Needed: 5,000 a year of the part that holds a test socket's lid shut against its contacts. It turns on a Ø1.6 shaft in the lid. Datum: that shaft's axis, lid shut; y rearward, z up; mm.
- Hold 21 N under a base ledge at z −9.65, which runs from y 0.1 to a wall at 1.9. Its sloped top pushes the latch aside on closing. Board at z −12.25.
- Side walls 17.4 apart.
- At rest it bears on a lid face at y −0.1, z −4.4 to −2.6.
- Two Ø2.4 springs at x ±3.6, y 4.2 push up with 2 N each, their tops at z 2.
- A release toe pushes rearward, with up to 73 N, from y −1.3, z 5.5. Swing 14°, ended by lid bosses under the rear, at z −0.1.
- Two pegs 12.2 apart stand above, from z 7.4; the latch is fitted 2.8 high.
- −60 to +150 °C.

Everything this latch does happens in one side view, so it is a single profile, injection moulded along its bore in PPS with 40% glass. It is 16.8 mm wide and drafted 0.6° both ways from the middle.

A 2 mm thick leg runs down to a hook that reaches 1.3 mm behind the axis, 1.2 mm under the ledge. The hook's sloped underside rides over the catch. The 21 N load acts about 1.8 mm from the leg's middle, which bends it with only 21 × 1.8 / (16.6 × 2² / 6) = 3.4 MPa. At 14° the hook moves 2.4 mm forward and is free.

The rear arm is recessed over the springs, and its end lands on the bosses. With 73 N at the toe it carries 73 × 5.5 / 6.1 = 66 N there, which bends its 1.6 mm section with about 31 MPa. A spur stands up behind the toe; at 11.4 mm wide it passes between the pegs when the latch is fitted. A lip projects at the front.

The model, in CadQuery:

```python
"""Latch."""

import cadquery as cq

DRAFT = 0.6
BORE_D = 1.75
WIDTH = 34
BASE_H = 7.4
LEDGE_Z = 2.6
OVERTRAVEL = 0.45  # between the level lid and the base, so that the hook always gets under its ledge
HINGE_Z = BASE_H + OVERTRAVEL
LATCH_AT = (-20.2, 4.4)
LATCH_W = 16.8
HOOK_REACH = 1.3
LEG_BACK = -0.1
HUB_R = 1.8
HOOK_Z = LEDGE_Z - HINGE_Z - LATCH_AT[1]
HOOK = [(LEG_BACK, HOOK_Z), (HOOK_REACH, HOOK_Z), (HOOK_REACH, -10.1), (0.3, -11.4), (-2.1, -11.4)]
LIP = [(-2.1, -2.6), (-2.5, -2.3), (-2.5, 1.7), (-5.7, 2.3), (-5.7, 3.6)]
SPUR = [(-1.25, 3), (-1.25, 6.9), (0.4, 7), (0.75, 3)]
SPUR_W = 11.4
ARM_END, ARM_FOOT, ARM_SEAT = 6.5, 1.5, 2
ARM = [(ARM_END, 3.6), (ARM_END, ARM_FOOT), (5.7, ARM_FOOT), (5.7, ARM_SEAT), (2.7, ARM_SEAT), (2.7, ARM_FOOT), (HUB_R, ARM_FOOT)]
EDGE_R = 0.2


def bores(*centres):
    """Shaft bores along x."""
    return cq.Workplane("YZ").pushPoints(centres).circle(BORE_D / 2).extrude(WIDTH, both=True)


outline = HOOK + LIP + ARM + [(HUB_R, -HUB_R), (LEG_BACK, -HUB_R)]
hub_corner = cq.selectors.NearestToPointSelector((HUB_R, -HUB_R, 0))
profile = (
    cq.Sketch()
    .polygon(outline[::-1] + outline[-1:])
    .vertices(-hub_corner)
    .fillet(EDGE_R)
    .reset()
    .vertices(hub_corner)
    .fillet(HUB_R - EDGE_R)
    .reset()
)
spur_profile = (
    cq.Sketch()
    .polygon(SPUR[::-1] + SPUR[-1:])
    .vertices("not <Y")
    .fillet(EDGE_R)
    .reset()
)
spur = cq.Workplane("YZ").placeSketch(spur_profile).extrude(SPUR_W / 2, taper=DRAFT)

# The root of the spur, on top of the arm, is rounded on its three open sides.
latch = (
    cq.Workplane("YZ")
    .placeSketch(profile)
    .extrude(LATCH_W / 2, taper=DRAFT)
    .union(spur)
    .edges(cq.selectors.BoxSelector((0.1, -1.5, 3.4), (6, 1, 3.7)))
    .fillet(EDGE_R)
    .mirror("YZ", union=True)
    .cut(bores((0, 0)))
)

result = latch
```
